The keyboard tray of a machine's console turns on top of a post, and all its leads come up through the pivot. This part is that pivot.

Datum: the tray's underside, on the axis.

- Turning with it: a stop disc from 5 mm below the datum up to it, then the tray's carrier and hub, up to 11 mm above. All have 36.2 mm holes and must be fixed to it for good.
- Below: a fixed bronze bush, bore 35.93 mm, from -68 to -5 mm. Under it the post is open.
- An M8 set screw enters radially at -38 mm. It should brake the swing and keep the tray from being lifted off.
- Leads: three of 5 mm and two of 3 mm, side by side, without plugs.
- Load: the 15 kg tray plus 200 N at 0.4 m, about 90 N m.
- 150 a year.

The leads need 21 mm side by side, so the bore is 24 mm right through. That makes the spindle a thick tube, and I turn it from tube rather than drill out solid bar. S235 welds cleanly to disc, carrier and hub.

The outside is 35.86 mm, for 0.07 of play in the bush. It runs from -72 to 11 mm: 4 mm out of the bush below, and flush with the hub above.

A groove 9 mm wide and 33 mm in diameter takes the set screw. The screw rubs on its floor as a brake, and its flanks stop the tray from lifting.

At the top of the bush 90 N m gives 25 MPa. The groove, with 4.5 mm of wall, lies at mid-bush where about half the moment is left: 18 MPa. The lower end has a 1 mm chamfer outside. The bore's two mouths have a 1 mm radius, as the leads rub on them whenever the tray swings and would chafe on square edges. The journal is masked during coating.

CAD program (CadQuery, mm):

```python
"""Tray spindle."""

import cadquery as cq


def about(middle, size):
    return middle - size / 2, middle + size / 2


LEAD_IN = 0.5
SPINDLE_D, SPINDLE_BORE, SPINDLE_Z, GROOVE_D, GROOVE_W = 36, 24, (-72, 11), 33, 9
RUNNING = 0.14
MOUTH_R = 1  # the leads rub on the bore's mouths as the tray swings
SWIVEL_Z = about(-38, 60)


def spindle_body(high):
    """Hollow for the cables; the friction screw runs in its groove."""
    outside, low, (under, over) = (SPINDLE_D - RUNNING) / 2, SPINDLE_Z[0], about(sum(SWIVEL_Z) / 2, GROOVE_W)
    return (
        cq.Workplane("XZ")
        .polyline([
            (0, low),
            (outside - 2 * LEAD_IN, low),
            (outside, low + 2 * LEAD_IN),
            (outside, under),
            (GROOVE_D / 2, under),
            (GROOVE_D / 2, over),
            (outside, over),
            (outside, high),
            (0, high),
        ])
        .close()
        .revolve(360, (0, 0, 0), (0, 1, 0))
        .faces(">Z")
        .workplane(origin=(0, 0, high))
        .hole(SPINDLE_BORE)
    )


spindle = (
    spindle_body(SPINDLE_Z[1])
    .edges(cq.selectors.RadiusNthSelector(0))  # the bore's two mouths
    .fillet(MOUTH_R)
)

result = spindle
```
